One finger must release a robot vacuum's dust bin and draw it out rearward, against up to 10 N; pushed home, the bin has to lock by itself. The piece moves up and down in the bin's lid: with heights from the plate below it and distances outward from the robot's axis, the lid's roof has its underside at 11.7 and a pocket wall at 147.5, with a window 35 mm wide at the rear, from about 153.5 outward, and roof slots from 16.2 to 19.3 mm either side of the middle. Beside the window the lid's rear wall, its inside at radius 160.1 to 160.3, keeps the piece in the lid and takes its pull. The robot's wall, from radius 160 to 163, has its lower edge at 14.7 above the bin. Two springs, 4.5 mm outside and 3.8 inside, stand at ±14.8, 153.5 out, and lift with 2.6 to 4.1 N together; 50,000 a year.

Two hooks rise to 17.0, which is 2.3 mm behind the wall's edge. The piece can sink 3.2 mm to the plate, so they come free with 0.9 to spare.

Between them is a recess 22 mm wide and 9.3 deep. The finger presses its floor down and pulls on a small lip at its outer edge, so releasing and drawing out are one movement.

A wide, low slider tends to cock when pressed at one side. Two runners therefore stand up through the roof slots and guide it. Their tops slope at 25 degrees, so the robot's wall presses the latch down as the bin goes in, and the springs lift it behind the wall.

The shoulders stop under the roof. Pegs of 3.2 mm hold the springs, and most of the body is cored to walls of 1.3 to 2.4 mm. The hooks and the runners beside them stay solid, 3 to 4 mm thick, and may show slight sink marks, which do no harm there. ABS bears the 10 N easily, and injection moulding forms hooks, runners and recess together.

The model, in FreeCAD:

```python
"""Latch. A finger in its recess presses it down, so that its two hooks leave the robot's wall, and draws the bin out by the lip.
Z is up from the floor, with the top of the plate below the latch at 48.8; the origin is on the robot's axis, and the rear is towards -y."""

import FreeCAD as App
import Part
from FreeCAD import Vector
from math import radians, tan

SIDES = (1, -1)  # right, left
DRAFT = 0.75
HEIGHT = 75
WALL_R = 163
WALL = 2.5
BIN_TOP = 63
LATCH_W = 34
BIN_WALL = 2.5
LATCH_Y = -147.5
LATCH_LOW = 52
LATCH_SPRING_AT = (14.8, -153.5)
RUNNER_X, RUNNER_RAMP, HOOK_TOP = 16.5, 25, BIN_TOP + 2.8  # the latch's two runners and its hooks
FINGER_W, FINGER_IN = 22, -154.5  # the latch's recess
LID_ROOF = BIN_TOP - BIN_WALL


def pad(x0, x1, y0, y1, start, end):
    """A drafted block; x0 to x1 and y0 to y1 are its sides at start, and it narrows towards end."""
    d = abs(end - start) * tan(radians(DRAFT))
    low, high = (0, d) if end > start else (d, 0)
    # a wedge rises along y, so it is made lying down and then stood up
    wedge = Part.makeWedge(
        x0 + low, min(start, end), -y1 + low, -y1 + high, x0 + high,
        x1 - low, max(start, end), -y0 - low, -y0 - high, x1 - high,
    )
    return wedge.rotated(Vector(0, 0, 0), Vector(1, 0, 0), 90)


def paired(x0, x1, y0, y1, start, end):
    """The same drafted block on the right and on the left."""
    return [pad(x0, x1, y0, y1, start, end), pad(-x1, -x0, y0, y1, start, end)]


def disc(d, start, end, draft=DRAFT, x=0, y=0):
    """A drafted disc of diameter d at start, which narrows towards end."""
    h = abs(end - start)
    axis = Vector(0, 0, 1 if end > start else -1)
    return Part.makeCone(d / 2, d / 2 - h * tan(radians(draft)), h, Vector(x, y, start), axis)


def along_x(corners, start, end):
    """Extrudes a closed outline through (y, z) from x = start to x = end."""
    points = [Vector(start, y, z) for y, z in corners]
    return Part.Face(Part.makePolygon(points + points[:1])).extrude(Vector(end - start, 0, 0))


LATCH_TOP = LID_ROOF - 0.02
LATCH_SPRING_D = 4.5

half, recess, cheek, rim = LATCH_W / 2, FINGER_W / 2, BIN_TOP - 0.1, WALL_R - WALL - 0.55
hook = [(-170, cheek), (FINGER_IN + 0.6, cheek), (FINGER_IN + 0.55, BIN_TOP + 0.2), (FINGER_IN - 3.9, HOOK_TOP), (-170, HOOK_TOP)]
ramp = [(LATCH_Y, cheek), (LATCH_Y, HEIGHT), (LATCH_Y - (HEIGHT - cheek) / tan(radians(RUNNER_RAMP)), HEIGHT)]

latch = pad(-half - 2, half + 2, -170, LATCH_Y, LATCH_LOW, LATCH_TOP)
# the runners stand up through the lid's roof and keep it from cocking; their ramps press it down as the bin goes in
latch = latch.fuse(paired(RUNNER_X, half + 2, -170, LATCH_Y, LATCH_LOW, HOOK_TOP)).removeSplitter()
latch = latch.cut(along_x(ramp, -half - 2, half + 2))
latch = latch.common(disc(2 * (WALL_R - BIN_WALL - 0.6), LATCH_LOW, HOOK_TOP))
body = pad(-half, half, -170, FINGER_IN + 0.75, LATCH_LOW, cheek).common(disc(2 * WALL_R - 0.5, LATCH_LOW, cheek))
latch = latch.fuse(body).removeSplitter()
hooks = along_x(hook, 0.2 - half, half - 0.2).common(disc(2 * rim, cheek, HEIGHT))
latch = latch.fuse(hooks).removeSplitter()
latch = latch.cut(pad(-recess, recess, -170, FINGER_IN + 1, HEIGHT, LATCH_TOP))
latch = latch.cut(pad(-recess + 0.2, recess - 0.2, -170, FINGER_IN, LATCH_TOP, LATCH_LOW + 2.8))
latch = latch.cut(pad(-recess + 0.3, recess - 0.3, -161, FINGER_IN - 0.1, LATCH_LOW + 2.8, LATCH_LOW + 1.6))

# coring and the springs' pegs
core = pad(-half - 0.4, half + 0.4, FINGER_IN + 1.5, LATCH_Y - 1.6, LATCH_LOW, LATCH_TOP - 1.6)
core = core.fuse(paired(recess + 1.2, half + 0.4, -157.6, LATCH_Y - 1.6, LATCH_LOW, LATCH_TOP - 1.6))
core = core.fuse(paired(recess + 1.2, half - 1.3, -160.3, -156.2, LATCH_LOW, cheek - 1.2)).removeSplitter()
latch = latch.cut(core)
spring_x, spring_y = LATCH_SPRING_AT
pegs = [disc(LATCH_SPRING_D - 1.3, LATCH_TOP - 1.6, LATCH_TOP - 4, 3, s * spring_x, spring_y) for s in SIDES]
latch = latch.fuse(pegs).removeSplitter()

result = latch
Part.show(result)
```
